- Inside a toy robot's helmet, it forms the chamber that foam balls are shot into, and keeps balls and fingers off the wires and a switch.
- Axes: x from the centre line, y rearward from the helmet's split, z up from the table.
- Helmet: 132.6 mm wide inside at the split, z 144.7 to 257.8; its rear is a dome. The part slides in from behind before the rear half closes.
- Face opening: its lip is 119 x 94 mm outside, z 151 to 245.5, from y -41 to -35.5.
- Throat in the helmet's floor: 54 mm wide, y -16.5 to 22.5.
- A bracket 30 mm wide hangs under the roof as far back as y 15. Its flap swings up against this part's roof with 12 N.
- Wires 1 mm thick run down both the roof and the left side, outside the chamber.
- Balls: 25 mm, 0.8 g, up to 20 m/s.
- 100,000 a year.

A ball brings at most 0.16 J, so I take a 1.2 mm shell of moulded ABS; the flap's 12 N on the roof is still to be tested. The shell leaves the space behind it for the wires: about 8 mm at the sides.

The liner is a hood, not a closed box. At the front it passes round the lip of the face opening with about 0.3 mm free. At the back its rim meets the helmet's dome, which closes the chamber and saves a wall. That rim ends in a land of about 0.7 mm, because a feather edge wouldn't fill.

The floor is open over a strip 55.2 mm wide at the front, which narrows rearward by draft. Its edges stand 0.4 mm outside the throat at the throat's front and are level with it at the rear, so no ledge holds a ball. Skirts reach down there almost to the helmet's floor.

A notch 31.4 mm wide in the roof takes the bracket, which fills it. The skirts' lower edges rise 3° from the split, so that the mould's halves shut on a slope.

The part in CadQuery (millimetres):

```python
"""Helmet liner. A hood from the visor's lip to the dome, with skirts that stand beside the throat"""

import math
import cadquery as cq

FRONT, REAR = -1, 1  # the way along Y in which a half shell lies from its split
PLAY = 0.3
LEAN = 3  # of an edge along which a mould's halves shut on each other
HELMET_MID, HELMET_FULL = 197, (2.35, 2.6)
HELMET_ROWS = {FRONT: [(0, 68, 143, 259.5), (-10, 67.6, 143.4, 258.8), (-20, 67, 144, 257), (-30, 66, 145, 254.3), (-41, 64.3, 146.5, 250)],
               REAR: [(0, 68, 143, 259.5), (13, 67.6, 143.5, 259), (26, 66, 145, 257.5), (40, 61.5, 149.5, 253), (52, 53, 156.5, 244.5), (61, 41, 167, 232), (66, 27, 178, 219), (68.5, 12, 189, 206)]}
HELMET_WALL = 1.7
LINER_ROWS, LINER_T = [(-42, 59.9, 150.8, 245.7), (60, 52, 154, 238)], 1.2  # the ball chamber's inside; wires, switch and posts lie behind it
LINER_FIN = (10, 241.8, 246.2)  # width, foot and top of the fin on its roof where it is gated
LINER_RIM, SKIRT_FOOT = [(41.5, 150), (47.1, 168, 60), (48.9, 214, 100), (56.2, 250)], 147.9  # y, z of the land on its rear edge, and the skirts' lowest point
HINGE = (0, -14, 238)
HINGE_PIN_L = 30
TRAY = [(-24.5, 7.9), (-3, 2.5), (29, 2.5)]
NOTCH_END = HINGE[1] + TRAY[-1][0] + PLAY  # of the liner's notch that the bracket lies in
PASSAGE = (27, -16.5, 22.5)


def tan(degrees):
    return math.tan(math.radians(degrees))


def block(z, wide, high, start, end, draft):
    """A block along Y, centred on x = 0 and z, that narrows toward its end."""
    less = 2 * (end - start) * tan(draft)
    return (
        cq.Workplane("XZ", origin=(0, start, z))
        .rect(wide, high)
        .workplane(offset=start - end)
        .rect(wide - less, high - less)
        .loft(ruled=True)
    )


def quarter(centre, u, v, power):
    """A quarter of a superellipse from centre + u to centre + v."""
    centre, u, v, handle = cq.Vector(centre), cq.Vector(u), cq.Vector(v), (2 ** (-1 / power) - 0.5) / 0.375
    return cq.Edge.makeBezier([centre + u, centre + u + v * handle, centre + v + u * handle, centre + v])


def helmet_section(y, half, low, high):
    return cq.Wire.assembleEdges([
        quarter((0, y, HELMET_MID), (side * half, 0, 0), (0, 0, z - HELMET_MID), power)
        for side, z, power in ((1, high, HELMET_FULL[0]), (-1, high, HELMET_FULL[0]), (-1, low, HELMET_FULL[1]), (1, low, HELMET_FULL[1]))
    ])


def helmet(side, wall=0):
    """One half of the helmet as a solid, or what lies a wall inside it."""
    rows, sections = HELMET_ROWS[side], []
    for k, (y, half, low, high) in enumerate(rows):
        before, after = rows[max(k - 1, 0)], rows[min(k + 1, len(rows) - 1)]
        lean = math.atan2(before[1] - after[1], abs(after[0] - before[0])) if k else 0
        back = 1 if k == len(rows) - 1 else math.sin(lean)
        sections.append(helmet_section(y - side * wall * back, half - wall * math.cos(lean), low + wall * math.cos(lean), high - wall * math.cos(lean)))
    return cq.Solid.makeLoft(sections)


def chamber(grow=0):
    """The room inside the liner, or what lies round it."""
    return cq.Solid.makeLoft([helmet_section(y, half + grow, low - grow, high + grow) for y, half, low, high in LINER_ROWS])


def trough(grow=0):
    """The gap in the liner's floor, over the throat."""
    (front, *_), (back, *_) = LINER_ROWS
    return block(152, 2 * (PASSAGE[0] + 0.6 + grow), 24, front, back, 0.52)


def bracket_notch():
    return block(260, HINGE_PIN_L + 1.4, 50, LINER_ROWS[0][0], NOTCH_END, 0.52)


def liner_room():
    """What the helmet leaves for the liner, less the feather edge behind; the skirts' lower edges rise from the split."""
    rise, rim_y, top = 45 * tan(LEAN), LINER_RIM[0][0], LINER_RIM[-1][1]
    side_view = [(-45, SKIRT_FOOT + rise), (0, SKIRT_FOOT), (rim_y, SKIRT_FOOT + rim_y * tan(LEAN)), *(p[:2] for p in LINER_RIM[1:]), (-45, top)]
    within = cq.Workplane("YZ", origin=(-70, 0, 0)).polyline(side_view).close().extrude(140)
    for y, z, radius in LINER_RIM[1:-1]:
        within = within.edges(cq.selectors.NearestToPointSelector((0, y, z))).fillet(radius)
    return (
        cq.Workplane(obj=helmet(FRONT, HELMET_WALL + 0.2))
        .union(helmet(REAR, HELMET_WALL + 0.2))
        .intersect(within)
    )


wide, foot, top = LINER_FIN
liner = (
    cq.Workplane(obj=chamber(LINER_T))
    .union(trough(LINER_T))
    # the two long edges where the trough's sides meet the chamber's floor
    .edges(cq.selectors.BoxSelector((-35, 0, 145), (35, 20, 165)))
    .fillet(LINER_T / 2)
    .cut(chamber())
    .cut(trough())
    .cut(bracket_notch())
    .intersect(liner_room())
    .union(block((foot + top) / 2, wide, top - foot, NOTCH_END, NOTCH_END + LINER_T, 1))
)

result = liner
```
